- Job: sets which of two angles a wearable seat's knee stops at, by a quarter turn.
- Datum: centre of the flat top of a 42 mm tube; y rearward, z up.
- Pivot: a post 8 mm across and 5.2 high, with a screw and an 11 mm washer.
- Thigh: two stop ribs, 5 mm wide, at x = ±12.5. Low seat: they land at z = 5, from y = 3 to 17.5, with 3.3 kN. High seat: at z = 16, reaching back to y = 8, with 3.6 kN. Drops double both.
- Detent: a sprung 8 mm ball at y = −8.6.
- Guard: a hood behind the tube, 26.6 mm in inside radius, from z = −5 to −42, with a finger window from −22 to −37. Below the window a land of 24.3 mm radius leaves a bay at each end of the turn, 45° to either side of the rear.
- Brushing stems mustn't change the setting.
- Outdoors; 40,000 a year.

The part must either let the ribs down or hold them 11 mm higher. A disc 5 mm thick gives the low landing, and two teeth on it give the high one. The teeth are 15 mm wide and pass between the ribs with 2.5 mm a side. Turned across, they take 3.6 kN on about 126 mm², or 29 MPa, and 57 MPa in a drop. Slots from below core the teeth and leave about 100 mm² under the ribs. That makes 36 MPa, and 72 MPa in a drop, which PA6-GF30 can bear: moist, it is good for about 100 MPa.

The lever is part of the moulding: a blade 10 mm wide and 2.4 thick at its root, hanging 41 mm down inside the hood. Its tip rests in a bay, and a finger must press it in by about 1.8 mm to pass the land. That strains the root by roughly 0.5%. A sideways brush can't do it. Two grooves give the fingertip a grip.

Underneath, two conical seats of 33° meet in a ridge, so the ball drives the selector home from half-way.

CAD program (FreeCAD, mm):

```python
"""Angle selector. It stands on the tube's flat top, here called the deck, whose centre is the origin. DECK_Z, the stop ribs' sizes and the hood's heights are measured from the knee axis, 31 above that point and 36 ahead of it.
With its teeth along y, as here, the knee bends to the low seat; a quarter turn of the lever puts them under the stop ribs.
The lever is its latch too: it turns only while a finger presses it in."""

import FreeCAD as App
import Part
from FreeCAD import Vector
from math import cos, radians, sin, tan

LOW_SEAT, HIGH_SEAT = 75, 60
DRAFT = 0.5
RIB_DRAFT = 1
PLAY = 0.3  # on the diameter of running fits
LEAD_IN = 0.5
STOP_FACE, STOP_REACH = 26, (39, 53.5)  # the flat of the stop ribs, below and behind the knee axis at the low seat
DECK_Z = -31
DECK_RIB = 2.7
HOOD_Z = (-73, -36)
HOOD_WINDOW = (-68, -53)
SELECTOR_D, SELECTOR_TURN = 41, 90
TOOTH_W, TOOTH_GAP, TOOTH_LEAD_IN = 15, 15, 1.2
TOOTH_CORE, TOOTH_CORE_AT = (2.6, 8), (2.9, 14)  # two slots in each tooth, which lie across the stop rib at the high seat
LEVER_WAY, LEVER_R, LEVER_W, LEVER_T, LEVER_DRAFT = 45, 26.2, 10, 2.4, 0.6  # a sprung blade that hangs in the hood behind the tube
LEVER_GRIP, LEVER_GRIP_PITCH = (1.4, 0.4), 3
POST_D = 8
BALL_D = 8
BALL_R = 8.6
BALL_RAMP = 33


def slope(angle):
    return tan(radians(angle))


ORIGIN, UP = Vector(0, 0, 0), Vector(0, 0, 1)
SIDES = (-1, 1)
HIGH_FACE = -App.Rotation(UP, LOW_SEAT - HIGH_SEAT).multVec(Vector(STOP_REACH[0], -STOP_FACE, 0)).y  # the ribs' other flat, below the knee axis at the high seat
LEVER_L = DECK_Z - HOOD_Z[0] - 2 * PLAY
SEAT_R = 2 * BALL_R * sin(radians(SELECTOR_TURN / 4)) + PLAY / 2
BALL_DROP = BALL_D / 2 / cos(radians(BALL_RAMP)) - SEAT_R * slope(BALL_RAMP)  # the seated ball's centre below the deck
BALL_LIFT = BALL_D / 2 - BALL_DROP


def taper_pin(d, length, draft=DRAFT):
    """A boss or cored hole along z, d across at z = 0, that narrows by its draft."""
    return Part.makeCone(d / 2, d / 2 - length * slope(draft), length)


def outline(*corners):
    """A polygon on a plane."""
    return Part.Face(Part.makePolygon([*corners, corners[0]]))


def rounded(centres, radius, z):
    """A closed wire at height z with round corners, whose centres run anticlockwise."""
    points = [Vector(x, y, z) for x, y in centres]
    ways = [(b - a).normalize() for a, b in zip(points, points[1:] + points[:1])]
    edges = []
    for i, end in enumerate(points):
        way, turned = ways[i - 1], ways[i]
        out = Vector(way.y, -way.x, 0) * radius
        out_next = Vector(turned.y, -turned.x, 0) * radius
        middle = (way - turned).normalize() * radius
        edges.append(Part.LineSegment(points[i - 1] + out, end + out).toShape())
        edges.append(Part.Arc(end + out, end + middle, end + out_next).toShape())
    return Part.Wire(edges)


def selector_lever():
    """Along x from the selector's axis: an arm off the disc, and the blade that hangs from it, with grooves for the fingertip."""
    arm, lean = -STOP_FACE - DECK_Z - 1, LEVER_L * slope(LEVER_DRAFT)
    root, inner = SELECTOR_D / 2 - 1, LEVER_R - LEVER_T
    side = [(root, 0), (inner, 0), (inner + lean, -LEVER_L), (LEVER_R - lean, -LEVER_L), (LEVER_R, 0), (LEVER_R - arm * slope(RIB_DRAFT), arm), (root, arm)]
    # drawn at -x, which keeps the seam of the revolved faces off the lever
    lever = outline(*[Vector(-x, 0, z) for x, z in side]).revolve(ORIGIN, UP, 360)
    bends = []
    for e in lever.Edges:
        if isinstance(e.Curve, Part.Circle):
            radius, z = e.Curve.Radius, e.Curve.Center.z
            if radius > root + 1 and (z > 1 or z > -1 and radius < LEVER_R - 1):
                bends.append(e)
    lever = lever.makeFillet(LEVER_T / 2, bends)

    edges = [(LEVER_W / 2 - abs(z) * slope(LEVER_DRAFT), z) for z in (-LEVER_L - 1, 0, LEVER_L)]
    corners = edges + [(-y, z) for y, z in edges[::-1]]
    lever = lever.common(outline(*[Vector(0, y, z) for y, z in corners]).extrude(Vector(SELECTOR_D, 0, 0)))

    wide, deep = LEVER_GRIP
    grip_r = LEVER_R - lean + wide / 2 - deep
    for s in SIDES:
        angle = s * LEVER_GRIP_PITCH / LEVER_R / 2
        groove = taper_pin(wide, HOOD_WINDOW[1] - HOOD_Z[0], LEVER_DRAFT)
        lever = lever.cut(groove.translated(Vector(grip_r * cos(angle), grip_r * sin(angle), -LEVER_L)))
    return lever


r, disc, crest = SELECTOR_D / 2, -STOP_FACE - DECK_Z, -HIGH_FACE - DECK_Z

teeth = []
corner = TOOTH_LEAD_IN + LEAD_IN
for side in SIDES:
    x, y = TOOTH_W / 2 - corner, side * (TOOTH_GAP + r) / 2
    dy = r / 2 - corner
    centres = [(-x, y - dy), (x, y - dy), (x, y + dy), (-x, y + dy)]
    shoulder = crest - TOOTH_LEAD_IN
    teeth.append(Part.makeLoft([
        rounded(centres, corner, 0),
        rounded(centres, corner - shoulder * slope(DRAFT), shoulder),
        rounded(centres, corner - crest * slope(DRAFT) - TOOTH_LEAD_IN, crest),
    ], True, True))
selector = Part.makeCylinder(SELECTOR_D, disc).multiFuse(teeth).removeSplitter()

rim = r - (crest - 3 * LEAD_IN) * slope(RIB_DRAFT)
profile = [(0, 0), (r, 0), (rim, crest - 3 * LEAD_IN), (rim - 3 * LEAD_IN, crest), (0, crest)]
selector = selector.common(outline(*[Vector(x, 0, z) for x, z in profile]).revolve(ORIGIN, UP, 360))
selector = selector.fuse(selector_lever().rotated(ORIGIN, UP, LEVER_WAY)).removeSplitter()
selector = selector.cut(Part.makeCone((POST_D + PLAY) / 2 + disc * slope(DRAFT), (POST_D + PLAY) / 2, disc))

# the ball's seats
depth = BALL_LIFT + PLAY / 2
seat = Part.makeCone(SEAT_R, SEAT_R - depth / slope(BALL_RAMP), depth, Vector(0, -BALL_R, 0))
seats = seat.fuse(seat.rotated(ORIGIN, UP, -SELECTOR_TURN))
seats = seats.common(Part.makeCylinder(BALL_R + (BALL_D + PLAY) / 2, depth))
selector = selector.cut(seats.removeSplitter())

core_r, core_h = TOOTH_CORE[0] / 2, crest - DECK_RIB
for x in (-TOOTH_CORE_AT[0], TOOTH_CORE_AT[0]):
    for y in (-TOOTH_CORE_AT[1], TOOTH_CORE_AT[1]):
        dy = TOOTH_CORE[1] / 2 - core_r
        centres = [(x, y - dy), (x, y + dy)]
        selector = selector.cut(Part.makeLoft([
            rounded(centres, core_r, 0),
            rounded(centres, core_r - core_h * slope(DRAFT), core_h),
        ], True, True))

result = selector.removeSplitter()
Part.show(result)
```
